The last joint of a robot's finger has no drive of its own: a steel link curls it as the finger bends. Design the fingertip. Datum: the joint axis and the finger's midplane, finger pointing down, palm side in front.

- Joint pin: 3 mm, ground, fixed in a fork with cheeks 12.4 mm apart.
- A steel lever lies inside one cheek, its face 4.7 mm from the midplane.
- The link runs on the other side, from 4.3 to 5.8 mm. Its 2 mm pin sits 5.2 mm behind and 4.7 mm above the axis; its eye is 5 mm across. At full bend the link's line passes 3.9 mm from the axis, and its edge 2.1 mm.
- A rubber pad, 9 × 20 × 1.5 mm, is glued on the gripping side.
- The drive's clutch limits the fingertip to 12 N.
- Fingers stand 21 mm apart; length below the joint 60 mm at most.
- 180 a year, no moulds.

At 12 N on the tip the part is lightly loaded, except at the link's pin, and its shape is rounded all over, so it is printed in PA12 powder.

It has two ends. The lower one is a rounded fingertip, 53 mm from joint to tip and at most 18 wide, which leaves 3 mm between fingers. A flat seat on the gripping side takes the rubber pad in a shallow recess, whose sides keep it from peeling off sideways. The seat leans with the skin: it lies 5.5 mm in front of the axis at the pad's lower end, 6.7 mm at its upper end. So the recess has sides all round, about 0.2 mm deep at the shallowest. An upright seat, 6.3 mm in front of the axis, would have none from 9 to 14 mm above the tip, where the skin lies up to 0.4 mm behind it.

The upper end is a tongue 8 mm wide, 0.3 mm clear of the link. Round the joint a boss widens it to 8.8 mm, which guides it beside the lever. The boss is only 4.4 mm across, because the link passes close to the axis when the finger bends. On the link's side a full round would still be too much: it would reach 0.1 mm into the link's path, and its radius of 2.2 mm would meet the link's edge at 2.1 mm at full bend. The link always passes above the axis, so the boss is cut off flat 1 mm above it, which leaves about 1 mm to the link. Both sides are alike, because the right hand mirrors the left and the same fingertip serves both. The joint's hole is 3.3 mm, so it turns freely.

The link's pin presses into a steel sleeve, 4 mm outside and 8 mm long, and the sleeve into the tongue. With a lever of 3.9 mm at full bend the pin sees 12 × 53 / 3.9 = 163 N. Without the sleeve that is 10 MPa on the nylon on average. But the link acts beside the tongue, 5.05 mm from its middle, so the hole's edge would see 10.2 × (1 + 6 × 5.05 / 8) = 49 MPa, and printed PA12 breaks at about 48: the pin would work loose. The sleeve is twice as thick as the pin, which halves the pressure at the edge to 24 MPa. The tongue's end is 7.4 mm across there, so 1.7 mm of nylon surrounds the sleeve.

CAD program (build123d, mm):

```python
"""Distal phalanx."""

import math
from bisect import bisect
from functools import cache
from itertools import accumulate
from build123d import *

GEAR_HEAD = 8
DISTAL = 53
LINK_RADIUS = 7
LINK_ANGLE = 132
FINGER_PIN = 3
LINK_SLEEVE = 4  # of steel, pressed in round the link's pin
FINGER_PAD = (9, 20, 1.5)
PAD_SEAT = (8, 5.5)  # its lower end: from the tip, from the axis
PAD_LEAN = 3.4  # degrees; the seat follows the skin
FINGER_SKIN = ((0, -6.5, 6.5, -7, 4.5, 2.3), (22, -8, 8, -8, 7, 2.6), (62, -9, 9, -8.5, 8.5, 3))  # from the tip
XY = Plane.XY  # sketch (x, y), depth z
YZ = Plane.YZ  # sketch (y, z), depth x
XZ = Plane.XZ  # sketch (x, z), depth -y


def polar(r, angle, centre=(0, 0)):
    return (centre[0] + r * math.cos(math.radians(angle)), centre[1] + r * math.sin(math.radians(angle)))


def disc(d, at=(0, 0)):
    return Face(Wire.make_circle(d / 2, Plane((*at, 0))))


def outline(*corners):
    """A polygon whose corners (u, v, radius) are rounded."""
    points, runs = [Vector(c[0], c[1]) for c in corners], []
    for k, corner in enumerate(corners):
        p, r = points[k], corner[2] if len(corner) > 2 else 0
        a, b = (points[k - 1] - p).normalized(), (points[(k + 1) % len(points)] - p).normalized()
        half = math.radians(a.get_angle(b)) / 2
        runs.append([p + a * (r / math.tan(half)), p + (a + b).normalized() * (r / math.sin(half) - r), p + b * (r / math.tan(half))] if r else [p])
    edges = []
    for run, following in zip(runs, runs[1:] + runs[:1]):
        if len(run) > 1:
            edges.append(Edge.make_three_point_arc(*run))
        if (following[0] - run[-1]).length > 1e-6:
            edges.append(Edge.make_line(run[-1], following[0]))
    return Face(Wire(edges))


def rect(u0, u1, v0, v1, r=0):
    return outline((u0, v0, r), (u1, v0, r), (u1, v1, r), (u0, v1, r))


def belt(*wheels):
    """The outline of a belt round circles (u, v, radius), counter-clockwise; a negative radius is a hollow."""
    spans = []
    for a, b in zip(wheels, wheels[1:] + wheels[:1]):
        way = Vector(b[0] - a[0], b[1] - a[1])
        out = way.normalized().rotate(Axis.Z, -math.degrees(math.acos((a[2] - b[2]) / way.length)))
        spans.append((Vector(a[:2]) + out * a[2], Vector(b[:2]) + out * b[2], out))
    edges = []
    for before, span, wheel in zip(spans[-1:] + spans, spans, wheels):
        if wheel[2] and (span[0] - before[1]).length > 1e-6:
            edges.append(Edge.make_tangent_arc(before[1], before[1] - before[0], span[0]))
        edges.append(Edge.make_line(span[0], span[1]))
    return Face(Wire(edges))


def prism(plane, start, end, sketch):
    return Solid.extrude(plane.offset(start) * sketch, plane.z_dir * (end - start))


def pad(plane, start, end, *sketches):
    """Extrudes sketches between two depths."""
    add([prism(plane, start, end, s) for s in sketches])


def turned(*corners):
    """The solid of a half section (diameter, z, chamfer) about z."""
    points, run = [Vector(c[0] / 2, 0, c[1]) for c in corners], []
    for k, corner in enumerate(corners):
        p, c = points[k], corner[2] if len(corner) > 2 else 0
        run += [p + (q - p).normalized() * c for q in (points[k - 1], points[(k + 1) % len(points)])] if c else [p]
    return Solid.revolve(Face(Wire.make_polygon(run)), 360, Axis.Z)


def holes(plane, start, end, d, points=((0, 0),), lead=0, head=None):
    """Holes from one depth to another. lead: a chamfer at the mouth; head: a counterbore (diameter, depth)."""
    way = math.copysign(1, end - start)
    mouth = [(head[0], start), (head[0], start + way * head[1]), (d, start + way * head[1])] if head else [(d + 2 * lead, start), (d, start + way * lead)] if lead else [(d, start)]
    tool = turned((0, start), *mouth, (d, end), (0, end))
    add([plane.location * Pos(*p) * tool for p in points], mode=Mode.SUBTRACT)


def section(z, x0, x1, y0, y1, front, back):
    """The outline at height z. front, back: how full each half is; 2 is an ellipse, 6 nearly square."""
    x, y, half, edges = (x0 + x1) / 2, (y0 + y1) / 2, (x1 - x0) / 2, []
    for deep, power in ((y0 - y, front), (y1 - y, back)):
        turns = [k * math.pi / 200 for k in range(201)]
        rise = [math.sin(t) ** (2 / power) if 0 < k < 200 else 0 for k, t in enumerate(turns)]
        fine = [(x + half * math.copysign(abs(math.cos(t)) ** (2 / power), math.cos(t)), y + deep * r) for t, r in zip(turns, rise)]
        run = [0, *accumulate(math.dist(a, b) for a, b in zip(fine, fine[1:]))]
        spots = [(bisect(run, s := run[-1] * k / 12) - 1, s) for k in range(1, 12)]
        points = [fine[0], *([a + (b - a) * (s - run[i]) / (run[i + 1] - run[i]) for a, b in zip(fine[i], fine[i + 1])] for i, s in spots), fine[-1]]
        ways = [Vector(0, math.copysign(run[-1] / 12, way * deep), 0) for way in (1, -1)]
        edges.append(Edge.make_spline([Vector(*p, z) for p in points], ways, parameters=list(range(13)), scale=False))
    return Wire(edges)


def rounded(row, depth, how):
    """Rows that close an end over depth: a "dome", a "barrel" about x, or "flat" with an edge of that radius."""
    z, x0, x1, y0, y1, *full = row
    x, y, out = (x0 + x1) / 2, (y0 + y1) / 2, []
    for f in (0.12, 0.2, 0.3, 0.4, 0.5, 0.6, 0.7, 0.8, 0.87, 0.93, 0.97, 0.99, 1):
        fx, fy = {"dome": (f, f), "barrel": (1, f), "flat": (1, 1)}[how]
        edge = abs(depth) * (1 - f) * (how == "flat")
        out.append((z + depth * (1 - math.sqrt(1 - f * f)), x + (x0 - x) * fx + edge, x + (x1 - x) * fx - edge, y + (y0 - y) * fy + edge, y + (y1 - y) * fy - edge, *full))
    return out


def even(rows):
    """Rows at even steps, on curves that pass through the given ones without overshooting."""
    steps = [math.hypot(b[0] - a[0], max(abs(v - u) for u, v in zip(a[1:5], b[1:5]))) for a, b in zip(rows, rows[1:])]
    rates = [[(v - u) / h for u, v in zip(a, b)] for a, b, h in zip(rows, rows[1:], steps)]
    slopes = [rates[0], *([2 * p * q / (p + q) if p * q > 0 else 0 for p, q in zip(a, b)] for a, b in zip(rates, rates[1:])), rates[-1]]
    out, count = [], min(max(round(sum(steps) / 18), 14), 32)
    for i in range(count):
        s, k = i * sum(steps) / (count - 1), 0
        while k < len(steps) - 1 and s > steps[k]:
            s, k = s - steps[k], k + 1
        t, h = s / steps[k], steps[k]
        out.append([(1 + 2 * t) * (1 - t) ** 2 * a + t * (1 - t) ** 2 * h * p + t * t * (3 - 2 * t) * b + t * t * (t - 1) * h * q for a, b, p, q in zip(rows[k], rows[k + 1], slopes[k], slopes[k + 1])])
    return out


@cache
def body(rows, wall=0, bottom=None, top=None):
    """A smooth solid through rising rows (z, x0, x1, y0, y1, fullness), set in by wall. An end is (depth, shape), or open."""
    rows = [(*r[:5], r[5], r[-1]) for r in rows]
    near = [(rows[max(k - 1, 0)], rows[min(k + 1, len(rows) - 1)]) for k in range(len(rows))]
    rows = [(r[0], *(r[i] + wall * math.hypot(1, (b[i] - a[i]) / (b[0] - a[0])) * (1 if i % 2 else -1) for i in range(1, 5)), *r[5:]) for r, (a, b) in zip(rows, near)]
    for way, how in ((1, bottom), (-1, top)):
        first, *rest = rows[::way]
        first = (first[0] + way * (wall if how else -0.4 * wall), *first[1:])
        rows = ((rounded(first, way * max(how[0] - wall, 1), how[1]) if how else [first]) + rest)[::way]
    return Solid.make_loft([section(*r) for r in even(rows)])


def link_points():
    """(y, z) of the link's pins from the knuckle and from the middle joint. A finger hangs along -z and curls toward -y."""
    along, across = polar(LINK_RADIUS, LINK_ANGLE)
    return (-across, -along), (across, -along)


def pad_outline(grow=0):
    w, long = FINGER_PAD[0] / 2 + grow, FINGER_PAD[1] + grow
    return rect(-w, w, -grow, long, 4 + grow)


def fingertip(length, start):
    """The rounded end of a digit, from start below its joint to its tip, with the seat of its pad."""
    rows = tuple((z - length, *rest) for z, *rest in FINGER_SKIN)
    return (body(rows, bottom=(9, "dome")) & prism(XY, -start, -length - 1, rect(-12, 12, -12, 12))) - Pos(0, -PAD_SEAT[1], PAD_SEAT[0] - length) * Rot(PAD_LEAN, 0, 0) * prism(XZ, 0, 6, pad_outline(0.2))


length = DISTAL

pin = link_points()[1]
with BuildPart() as piece:
    add(fingertip(length, 8.5))
    pad(YZ, -GEAR_HEAD / 2, GEAR_HEAD / 2, belt((0, 0, 5), (-5, -10, 1), (6, -10, 1), (*pin, LINK_SLEEVE / 2 + 1.7)))
    pad(YZ, -GEAR_HEAD / 2 - 0.4, GEAR_HEAD / 2 + 0.4, disc(4.4) & rect(-3, 3, -3, 1))  # the link passes above
    holes(YZ, -7, 7, FINGER_PIN + 0.3)
    holes(YZ, -7, 7, LINK_SLEEVE, [pin])

result = piece.part
```
